A bench robot arm needs a flat foundation between its cast foot and the bench. Taking the arm's vertical axis as datum, the bench has M10 threads at (±132, ±117) mm. The foot is 200 mm square, with M10 × 25 bolts at (±85, ±85) that clamp 15.5 mm of foot and washer, and it is located by two 6 mm dowels at (88, ±60). The bolts must not touch the bench top. The moving arm tips the foot with up to 270 Nm and twists it with up to 160 Nm. The plate lies open in a workshop with dust and splashes, and people handle its edges. We need 300 a year.

The foot bolts reach 25 − 15.5 = 9.5 mm below the foot, so a 10 mm plate takes all of that thread and keeps the bolt ends off the bench. Tipping puts about 270 / (2 × 0.17) = 0.8 kN on each of two bolts, which is light work for M10 threads in S235 steel. Aluminium would give softer threads for bolts that are undone whenever the arm moves.

The outline, 292 × 324 mm with 5 mm corners, is laser-cut. The bench holes are 11 mm clearance holes and lie outside the foot, so their bolts can be reached with the arm in place. The foot threads and the dowel holes are made in a jig. The dowel holes are 5.98 mm, so the dowels press in and stay with the plate. The edges get a 0.5 mm chamfer for the hands, and zinc plating keeps off rust.

CAD program (build123d, mm):

```python
"""Mounting plate."""

from math import acos, atan2, cos, degrees, hypot, pi, radians, sin
from build123d import *

PLATE_T = 10
EDGE = 0.5
PRESS = 0.02
CLEAR = {2.5: 2.9, 3: 3.4, 4: 4.5, 5: 5.5, 6: 6.6, 8: 9, 10: 11}  # ISO 273


def polar(r, angle, at=(0, 0)):
    return at[0] + r * cos(radians(angle)), at[1] + r * sin(radians(angle))


def both_sides(*points):
    return [(x, s * y) for x, y in points for s in (1, -1)]


def tangents(circles):
    """An outline is a chain of circles (x, y, r), anticlockwise, r below zero for a hollow. Gives the outward normal's angle on the line that leaves each."""
    return [atan2(b[1] - a[1], b[0] - a[0]) - acos((a[2] - b[2]) / hypot(b[0] - a[0], b[1] - a[1])) for a, b in zip(circles, circles[1:] + circles[:1])]


def arcs_of(circles):
    """Start, middle and end of each arc of an outline."""
    normals, arcs = tangents(circles), []
    for (x, y, r), a, b in zip(circles, normals[-1:] + normals[:-1], normals):
        sweep = (b - a) % (2 * pi) if r > 0 else -((a - b) % (2 * pi))
        arcs.append([polar(r, degrees(a + sweep * f), (x, y)) for f in (0, 0.5, 1)])
    return arcs


def oblong(x0, x1, y0, y1, r):
    return [(x1 - r, y0 + r, r), (x1 - r, y1 - r, r), (x0 + r, y1 - r, r), (x0 + r, y0 + r, r)]


PLATE_SIZE, PLATE_HOLES = (292, 324), both_sides((-132, 117), (132, 117))
PLATE_RIM = oblong(-PLATE_SIZE[0] / 2, PLATE_SIZE[0] / 2, -PLATE_SIZE[1] / 2, PLATE_SIZE[1] / 2, 5)
FOOT_BOLTS = both_sides((-85, 85), (85, 85))  # four M10 on a 170 square
FOOT_DOWELS = both_sides((88, 60))
DOWEL_D = 6
UP = (Align.CENTER, Align.CENTER, Align.MIN)
ORIGIN = ((0, 0),)


def outline(circles, plane=Plane.XY, z=0):
    """The face inside an outline."""
    arcs = arcs_of(circles)
    edges = [e for arc, after in zip(arcs, arcs[1:] + arcs[:1]) for e in (Edge.make_three_point_arc(*arc), Edge.make_line(arc[2], after[0]))]
    return plane.offset(z) * Face(Wire(edges))


def slab(circles, z0, z1, plane=Plane.XY, mode=Mode.ADD):
    extrude(outline(circles, plane, z0), z1 - z0, plane.z_dir, mode=mode)


def bore(plane, d, z0, z1, at=ORIGIN, mode=Mode.SUBTRACT):
    with Locations(plane), Locations(*[(x, y, min(z0, z1)) for x, y in at]):
        Cylinder(d / 2, abs(z1 - z0), align=UP, mode=mode)


with BuildPart() as part:
    slab(PLATE_RIM, 0, PLATE_T)
    chamfer(part.edges().filter_by(Plane.XY), EDGE)
    bore(Plane.XY, CLEAR[10], 0, PLATE_T, PLATE_HOLES)
    bore(Plane.XY, 10, 0, PLATE_T, FOOT_BOLTS)
    bore(Plane.XY, DOWEL_D - PRESS, 0, PLATE_T, FOOT_DOWELS)

result = part.part
```
